- Shuts one unused card slot at the rear of a server and lets air through. It must go where a standard PCIe card bracket goes.
- Datum: the slot's middle, the panel's inner face, and the ledge's upper face.
- Ledge: outside the panel, reaching 11.5 rearward. M3 thread 9.21 to one side and 5.5 behind the panel's inner face. The panel is open for 16 above the ledge.
- Panel opening: 14.5 wide, from 10.5 to 99.5 below the ledge.
- Deck: upper face 117.3 below the ledge, 1.2 thick, with a slot 12 x 2.4 centred 0.8 inside the panel. A power supply may lie 2.5 beyond the deck.
- Next slot: 20.32 away.
- Eight per case: 24,000 a year. Fitted by hand from inside with one screw.

The card bracket's standard sets the outline: a blade 18.42 wide and 120 long, with a tab offset to one side. The blade covers the 14.5 opening by 2 mm at each edge and leaves 1.9 to the next cover.

What remains free is sheet, venting and process. I use 0.8 mm galvanised steel, since the cover carries only itself. At 24,000 a year it comes from a progressive die, hanging on the carrier by its tongue.

The tongue is 10.2 wide and drops into the deck's slot. It stands 1.5 out below the deck, inside the 2.5 allowed. The tab lies on the ledge, where one screw through its side notch holds it.

Twenty-eight square holes of 4 mm, in two columns at 6 mm pitch, open about 440 mm² to the air. All lie within the panel's opening.

CAD program (FreeCAD, mm):

```python
"""Slot cover, upside down in the case's coordinates: +z runs down from the ledge, +y into the case.

The brief's datum lies at x = 0, y = PANEL_Y, z = LEDGE.
"""

import math

import FreeCAD as App
import Part
from FreeCAD import Vector

LIGHT = 0.8
DECK = 172  # lower face of the deck
DATUM, SEAT = (-143.8, 28.4), DECK - 8.7
PANEL_Y = DATUM[1] - 12.27  # inner face of the slot panel
LEDGE = SEAT - 109.8
BRACKET = 9.21
BRACKET_TAB = (-6.67, 12.38)
NOTCH, NOTCH_W = (BRACKET, PANEL_Y - 5.08), 4.42  # PCIe CEM, for the screw

(x0, x1), w = BRACKET_TAB, BRACKET
outline = [(x0, 2), (x1, 2), (w, 5), (w, 108), (5.1, 112), (5.1, 120), (-5.1, 120), (-5.1, 112), (-w, 108), (-w, 5)]

# Tab that lies on the panel's ledge, inner bend radius equal to the sheet thickness
bend = Vector(x0, PANEL_Y - LIGHT, LEDGE + LIGHT)
diagonal = Vector(0, math.sqrt(0.5), -math.sqrt(0.5))
p = [
    Vector(x0, y, z)
    for y, z in [
        (PANEL_Y - 10.6, LEDGE - LIGHT),
        (PANEL_Y - LIGHT, LEDGE - LIGHT),
        (PANEL_Y + LIGHT, LEDGE + LIGHT),
        (PANEL_Y + LIGHT, LEDGE + 2),
        (PANEL_Y, LEDGE + 2),
        (PANEL_Y, LEDGE + LIGHT),
        (PANEL_Y - LIGHT, LEDGE),
        (PANEL_Y - 10.6, LEDGE),
    ]
]
profile = Part.Wire([
    Part.makeLine(p[0], p[1]),
    Part.Arc(p[1], bend + diagonal * (2 * LIGHT), p[2]).toShape(),
    Part.makeLine(p[2], p[3]),
    Part.makeLine(p[3], p[4]),
    Part.makeLine(p[4], p[5]),
    Part.Arc(p[5], bend + diagonal * LIGHT, p[6]).toShape(),
    Part.makeLine(p[6], p[7]),
    Part.makeLine(p[7], p[0]),
])
ledge = Part.Face(profile).extrude(Vector(x1 - x0, 0, 0))

points = [Vector(u, PANEL_Y, LEDGE + v) for u, v in outline]
panel = Part.Face(Part.makePolygon(points + points[:1])).extrude(Vector(0, LIGHT, 0))

window = Part.makeBox(4, 3 * LIGHT, 4, Vector(-2, PANEL_Y - LIGHT, LEDGE - 2))
window = window.makeFillet(0.5, [e for e in window.Edges if e.BoundBox.YLength > LIGHT])
windows = [window.translated(Vector(u, 0, 16 + 6 * i)) for u in (-3, 3) for i in range(14)]

# Notch, open towards the end of the tab
nx, ny, nz, r = NOTCH[0], NOTCH[1], LEDGE - 2 * LIGHT, NOTCH_W / 2
a, b = Vector(nx, ny + r, nz), Vector(nx, ny - r, nz)
c, d = Vector(nx + 6, ny - r, nz), Vector(nx + 6, ny + r, nz)
notch = Part.Face(Part.Wire([
    Part.Arc(a, Vector(nx - r, ny, nz), b).toShape(),
    Part.makeLine(b, c),
    Part.makeLine(c, d),
    Part.makeLine(d, a),
])).extrude(Vector(0, 0, 3 * LIGHT))

result = ledge.fuse(panel).removeSplitter().cut(windows + [notch]).removeSplitter()
Part.show(result)
```
